- Closes the middle of a cart's road wheel, so that spray and salt stay off the axle nut.
- It goes into a plain 60 mm bore that opens in the wheel's flat outer face. That face is the datum.
- Behind it, the hub's rim ends 18 mm below the face. A threaded axle end of 16 mm diameter comes up to 10 mm below the face.
- Pockets for the wheel nuts begin 34.8 mm from the axis.
- It must stay in over rough roads, yet come out by hand tool when the axle nut is checked.
- 400 a year, four to a cart.

The cap has to hold itself in a plain bore, so its skirt carries a 54 x 3 mm rubber O-ring. The skirt itself is 59.8 mm across and goes into the 60 mm bore freely. The last millimetre tapers to 59 mm to lead it in.

A plain skirt with a press of 0.08 mm would fail in the cold. Acetal shrinks more than the aluminium wheel, by (110 - 23) x 10^-6 x 60 = 0.0052 mm per °C, so a cap fitted at 20 °C would lose its 0.08 mm at about 5 °C, and at -10 °C it would be nearly 0.08 mm loose and could fall out. The ring's groove is 55.2 mm across at its bottom and 4 mm wide, from 4 to 8 mm below the face. The ring, greased for fitting, is squeezed by 0.6 mm and still by about 0.5 mm at -10 °C. The wall under the groove is 1.6 mm.

Before it goes in, the ring stands out to 61.2 mm, and a sharp mouth of the wheel's bore would cut it. So I ask the wheel's designer for a bevel at the mouth that opens to 61.4 mm at the face and runs 2 mm deep.

The skirt reaches 12 mm deep, 6 mm short of the hub's rim. It is hollow, so the axle end stands freely inside it.

A 66 mm flange stops the cap on the wheel's face and stays 1.8 mm inside the nut pockets. Above the flange the edge is bevelled, and the closed end is 4 mm thick. A flange that lay flat on the wheel all round would give a screwdriver no edge to lift, so a step 1 mm high and 1 mm deep is turned under its rim. The flange rests on the wheel's face from the edge of the wheel's bevel at 61.4 mm out to 64 mm.

Every surface is round about one axis, so the cap is turned from bar, from both ends. Acetal cuts cleanly and doesn't corrode in salt water.

The part in CadQuery (millimetres):

```python
"""Centre cap."""

import cadquery as cq

SPIGOT_D = 60
GROOVE_D = 55.2  # bottom of the groove for a 54 x 3 O-ring


def make_centre_cap():
    r = SPIGOT_D / 2
    skirt, groove = r - 0.1, GROOVE_D / 2
    # the step under the flange's rim takes a screwdriver
    profile = [(r - 4, -12), (r - 0.5, -12), (skirt, -11), (skirt, -8), (groove, -8), (groove, -4), (skirt, -4), (skirt, 0),
               (r + 2, 0), (r + 2, 1), (r + 3, 1), (r + 3, 2), (r - 2, 5), (0, 5), (0, 1), (r - 4, 1)]
    return cq.Workplane("XZ").polyline(profile).close().revolve(360, (0, 0), (0, 1))


result = make_centre_cap()
```
